Two of these cross members tie the sides of a dresser's base together at the top, one along the front frame and one along the back. Each holds the worktop down and carries six drawer kickers below.

Measure from mid-length and from the edge against the frame or back. The sides have seats for it, 22 mm high and open at the top, with their ends at x = ±875 mm. The seats run 86 mm from that edge and end in 6 mm corner radii. The worktop, 25 mm thick, lies on top.

Kickers are fixed at x = ±270, ±292 and ±832, 22 mm from the edge, with 3.5 mm screws that enter 18 mm. An open drawer pushes each kicker up with about 28 N. A bearer 44 mm wide lies 134 mm below, along the same edge, and a screwdriver must get past it to fix the worktop. Yearly need: 400.

Access decides the width. The worktop's screws have to be driven from below, past a bearer 44 mm wide, so their line is set 62 mm from the edge, 18 mm clear of it. A width of 80 mm leaves 18 mm of wood beyond the screws and stops short of the seats' rounded corners.

The member is pine, 22 mm thick to fill its seats and 1750 mm long. It is out of sight, so it is sawn to size and bored in a jig with no other shaping.

Four countersunk holes for 4 mm screws, at ±200 and ±720 mm, spread the hold along the worktop. The six kicker pilots are 2.5 mm wide and 19 mm deep, which stops 3 mm short of the upper face. One pattern serves front and back, turned end for end.

CAD program (CadQuery, mm):

```python
"""Stretcher. y = 0 is the edge against the frame or the back."""

import cadquery as cq

BOARD, FRAME_T = 18, 22  # plywood; solid frames
HOUSING = 8
PILOT = {2.5: 1.8, 3: 2.1, 3.5: 2.5, 4: 2.8, 6: 4.2}  # drill for each wood thread
PITCH = 562
DOOR_W = 534
LAP = 8
OPEN_W = DOOR_W - 2 * LAP
POST_W = PITCH - OPEN_W
BAYS = (-PITCH, 0, PITCH)
BASE_W = 1770
BEARER_W, STRETCHER_W, TOP_SCREW_X, TOP_SCREW_Y = 44, 80, (-720, -200, 200, 720), 62  # a driver reaches the top's screws past the bearers
GUIDE_W = POST_W / 2
RUNNER_X = [x + s * (OPEN_W + GUIDE_W) / 2 for x in BAYS for s in (-1, 1)]


def housed(width):
    return width - 2 * (BOARD - HOUSING)


stretcher = (
    cq.Workplane("XY")
    .box(housed(BASE_W), STRETCHER_W, FRAME_T, centered=(True, False, False))
    .faces("<Z")
    .workplane(origin=(0, BEARER_W / 2, 0))
    .pushPoints([(x, 0) for x in RUNNER_X])
    .hole(PILOT[3.5], 19)
    .faces("<Z")
    .workplane(origin=(0, TOP_SCREW_Y, 0))
    .pushPoints([(x, 0) for x in TOP_SCREW_X])
    .cskHole(4 + 0.5, 2 * 4, 90)
)

result = stretcher
```
